- Job: stiffens the 6 mm mild steel floor plate of a mobile robot's base, on whose middle a tall body stands.
- Datum: plate underside z = 0, middle of the base y = 0. The part runs fore and aft under the plate, at x = 108 on one side and -108 on the other.
- The plate has two through slots for it, 30.2 long and 6.2 wide, at y = ±130.
- Two cross members, 24 deep, butt against its inner face at y = ±34.
- Load: 150 N m of bending at y = 0, falling off toward both ends. A strip of plate 60 wide works with it.
- Room: 30 below the plate, and y = ±340.
- Dry indoor use; 60 a year.

The part has to add depth under a thin plate and locate itself for joining. A flat bar on edge does both, so I laser-cut it from 6 mm S235, weld it to the plate and paint it after welding.

It is 24 mm deep, level with the cross members. With the 60 × 6 strip of plate, the section modulus at the lower edge is about 1,370 mm³, so 150 N m gives 109 MPa, under half of the steel's yield.

The bending falls off toward the ends. Full depth therefore runs only to y = ±150, and from there the lower edge rises to leave 8 mm at y = ±300.

Two tenons, 30 long and 5 deep, drop into the slots and set the rib's place without a fixture. They end 1 mm below the plate's top, and their corners are cut by 1 mm to find the slots.

The model, in CadQuery:

```python
"""Chassis rib, drawn flat: x runs along the base's y, y is the height over the plate's underside, and z is the thickness."""

import cadquery as cq

TENON = (30, 5)
RIB_TENONS = (-130, 130)


def tenon(at):
    """Its outline, on a plate's edge."""
    long, deep = TENON
    return [
        (at + u, v)
        for u, v in (
            (-long / 2, 0),
            (long / 2, 0),
            (long / 2, deep - 1),
            (long / 2 - 1, deep),
            (1 - long / 2, deep),
            (-long / 2, deep - 1),
        )
    ]


RIB_T = 6
RIB_H = 24
RIB_L = 600


def make_chassis_rib():
    rib = (
        cq.Workplane("XY")
        .polyline([
            (-RIB_L / 2, 0),
            (-RIB_L / 2, -8),
            (-RIB_L / 4, -RIB_H),
            (RIB_L / 4, -RIB_H),
            (RIB_L / 2, -8),
            (RIB_L / 2, 0),
        ])
        .close()
        .extrude(RIB_T)
    )
    for at in RIB_TENONS:
        rib = rib.union(cq.Workplane("XY").polyline(tenon(at)).close().extrude(RIB_T))
    return rib


result = make_chassis_rib()
```
